A wiper motor finds its park position through a conductor set into the face of its plastic gear wheel. Please design that conductor.

Datum: the wheel's axis, wheel in its park position. Three fixed spring contacts with domed tips press on the face at (11.6, 10), (16.6, 10) and (21.6, 10): earth, motor and feed. While the wheel runs, motor and feed must be joined. Round park the feed must drop out first; then motor and earth must join, which brakes the wheel. It needs about 9 degrees to stop. Feed and earth must never be joined, as that is a dead short.

The contacts press with about 2 N and pass about 4 A. The wheel is moulded round the part, its face free from radius 11 to 34, and may overlap it beyond radius 27.5. Grease all round; 200,000 a year.

The contacts run at radii 15.3, 19.4 and 23.8, so one flat piece can switch all three by its outline. It is 0.5 mm brass, pierced and blanked from strip.

The motor contact always rides on a band from radius 17.4 outwards. A 40 degree gap, cut in from outside down to radius 21.6, drops the feed. A 24 degree tab, reaching in to radius 13.3, picks up earth. Both are centred on their contacts at park, so the feed has been open for 8 degrees before the earth closes, and again the other way round. The 24 degrees leave room for a 9 degree stop.

The edges lie about 2 mm or more from the contacts' tracks, so play doesn't matter. The ring ends at radius 30, and nine 1.2 mm holes near its edge let the plastic run through and tie it down under the wheel's lip.

The model, in OpenSCAD:

```openscad
// Contact ring.

$fn = 192;

MODULE = 1.5;
TEETH = 54;
WORM_D = 11;
HELIX = asin(MODULE / WORM_D);
WHEEL_R = MODULE * TEETH / 2 / cos(HELIX);
WHEEL_AT = [WHEEL_R + WORM_D / 2, 0];

PLUG_X = 58;
BLADE_PITCH = 5;
BLADE_X = [for (k = [-2:2]) k * BLADE_PITCH];  // DIN 72552: 53 low, 53b high, and the sliders: 31 common, 53e park out, 53a park feed
CONTACT_Y = 10;
CONTACTS = [for (i = [2:4]) [PLUG_X + BLADE_X[i] - WHEEL_AT[0], CONTACT_Y]];
TRACKS = [for (contact = CONTACTS) norm(contact)];
RING_R = 30;
RING_T = 0.5;
RING_LIP = [27.5, 31.5, 0.7];
FEED_GAP = 40;
BRAKE_ARC = 24;

inner = (TRACKS[0] + TRACKS[1]) / 2;
outer = (TRACKS[1] + TRACKS[2]) / 2;

function polar(r, angle) = r * [cos(angle), sin(angle)];

module sector(r0, r1, contact, arc) {
    start = atan2(contact[1], contact[0]) - arc / 2;
    steps = ceil($fn * arc / 360);
    polygon([
        for (i = [0:steps]) polar(r1, start + arc * i / steps),
        for (i = [steps:-1:0]) polar(r0, start + arc * i / steps)
    ]);
}

// the plastic runs through, under the wheel's lip
module holes() {
    for (i = [0:8])
        translate(polar((RING_R + RING_LIP[0]) / 2, 50 + i * 310 / 8))
            circle(0.6);
}

module ring() {
    linear_extrude(RING_T)
        difference() {
            union() {
                difference() {
                    circle(RING_R);
                    circle(inner);
                }
                sector(TRACKS[0] - 2, inner + 1, CONTACTS[0], BRAKE_ARC);
            }
            sector(outer, RING_R + 1, CONTACTS[2], FEED_GAP);
            holes();
        }
}

ring();
```
